At the back of a small quadcopter's cage, something has to hold the antennas and anchor the tail of a soft cover. It sits between two upright walls and slopes at 50°.

The walls are 2 mm thick with inner faces 29 mm apart. Each has one round-ended slot, 10 mm long and 2.3 mm wide, in line with the slope. The walls are screwed together after this part is in place, and nothing should stick out beyond them.

It must take:
- a video antenna socket with a 6.35 mm thread, in the middle;
- two cable ties, 2.5 mm wide, 9.5 mm either side of the middle, which come over its upper edge from the cover;
- two thin receiver antennas.

Loads are light. 300 a year, cheap, and preferably not conductive near the antennas.

The walls close over this part, so it needs no screws: a tab at each end, trapped in the slots, is enough. Phenolic laminate doesn't conduct and is cheap to rout, and 2 mm sheet slides into a 2.3 mm slot.

The tabs are 8.5 mm wide, which clears the slots' round ends, and measure 33 mm over their tips, flush with the outside of the walls. The body between them is 27.8 mm wide, 0.6 mm short of each wall. It is the 0.9 mm rounds at the tabs' roots that meet the slot ends and centre the plate.

A 6.5 mm hole takes the socket. Four 3.2 mm holes stand 9.5 mm out and 3 mm above and below the middle: the upper two for the ties, the lower two for the antennas. With a height of 13 mm, 1.9 mm is left outside them for the ties to pull on.

CAD program (FreeCAD, mm):

```python
"""Tail plate. Tabbed into both fins; holds the antennas."""

import math

import FreeCAD as App
import Part
from FreeCAD import Vector

SMA_HOLE = 6.5  # bulkhead socket of the video antenna
PLATE_T = 2
CAGE_W = 29
TAIL_H, TAIL_PLAY, TAB_W, TAB_LEAD = 13, 0.6, 8.5, 0.4
TAB_ROOT_R = 0.9  # the tabs' round roots centre the plate between the fins
TIE_X, TAIL_HOLE_Y, TAIL_HOLE = 9.5, 3, 3.2


def outline(corners):
    """A face from corners (x, y, radius)."""
    points = [Vector(x, y, 0) for x, y, _ in corners]
    arcs = []
    for i, (x, y, radius) in enumerate(corners):
        corner = points[i]
        back = (points[i - 1] - corner).normalize()
        ahead = (points[(i + 1) % len(points)] - corner).normalize()
        half_angle = back.getAngle(ahead) / 2
        setback = radius / math.tan(half_angle)
        middle = (back + ahead).normalize() * (radius / math.sin(half_angle) - radius)
        arcs.append((corner + back * setback, corner + middle, corner + ahead * setback))
    edges = []
    for arc, following in zip(arcs, arcs[1:] + arcs[:1]):
        edges.append(Part.Arc(*arc).toShape())
        edges.append(Part.LineSegment(arc[2], following[0]).toShape())
    return Part.Face(Part.Wire(edges))


def both_sides(half):
    """Half an outline, completed about x = 0."""
    return half + [(-x, y, r) for x, y, r in reversed(half) if x]


def both_ends(half):
    """Half an outline, completed about y = 0."""
    return half + [(x, -y, r) for x, y, r in reversed(half) if y]


shoulder, tip = CAGE_W / 2 - TAIL_PLAY, CAGE_W / 2 + PLATE_T
quarter = [(tip, TAB_W / 2, TAB_LEAD), (shoulder, TAB_W / 2, TAB_ROOT_R), (shoulder, TAIL_H / 2, TAB_LEAD)]
plate = outline(both_ends(both_sides(quarter))).extrude(Vector(0, 0, PLATE_T))

holes = [Part.makeCylinder(SMA_HOLE / 2, PLATE_T)]
for x in (-TIE_X, TIE_X):
    for y in (-TAIL_HOLE_Y, TAIL_HOLE_Y):
        holes.append(Part.makeCylinder(TAIL_HOLE / 2, PLATE_T, Vector(x, y, 0)))

result = plate.cut(holes)
Part.show(result)
```
